Please design the cross-piece that ties together the two side cheeks of a latch and carries its cover. There are two per machine, so 60 a year. The cheeks are 8 mm plates, 101.6 mm apart inside; their front edges can be cut to suit you.

The upper piece is also the latch's end stop. A flat steel dog, nearly as wide as the gap, moves forward 13.8 mm and must then meet your rear face. If somebody hauls on the release, it arrives with up to 1.7 kN. The dog's nut moves with it and sweeps to within 15 mm below your centre line.

The 3 mm cover lies across the front and is held by one M5 screw in the middle of each piece. Rain gets in.

A length of flat bar does both jobs. It is S355, 20 mm deep in the direction of the push and 15 mm high, sawn to 101.6 mm and welded between the cheeks. The welds run along its top and bottom edges only: a bead in the rear corners would stop the dog short, and one at the front would lift the cover. Half the height is 7.5 mm, so the dog's nut passes with about 7 mm to spare.

As a stop it is a short beam. With 1.7 kN in the middle, the moment is 1,700 × 101.6 / 4 = 43 N·m. The screw hole sits in the stretched front face, so I count only the 10 mm of height beside the thread: 43,000 / 667 = 65 MPa.

The M5 hole is blind, with 10 mm of thread in a 14 mm drilling, which leaves the face that the dog strikes unbroken. It is drilled and tapped after welding, so that weld pull cannot shift the two cover screws apart.

The model, in CadQuery:

```python
"""Latch bar."""

import cadquery as cq

M5 = (5, 0.8)
BAR_W = 101.6
LATCH_GAP = BAR_W
LATCH_BAR = (20, 15)

drill_d = round(M5[0] - M5[1], 1)
depth = 14
thread_length = 10

# A blind tapped hole with a conical drill point
tapped_hole = (
    cq.Workplane("XY", origin=(0, -LATCH_BAR[0] / 2, 0))
    .polyline(
        [
            (0, 0),
            (M5[0] / 2, 0),
            (M5[0] / 2, thread_length),
            (drill_d / 2, thread_length),
            (drill_d / 2, depth),
            (0, depth + 0.3 * drill_d),
        ]
    )
    .close()
    .revolve(360, (0, 0, 0), (0, 1, 0))
)

result = cq.Workplane("XY").box(LATCH_GAP, *LATCH_BAR).cut(tapped_hole)
```
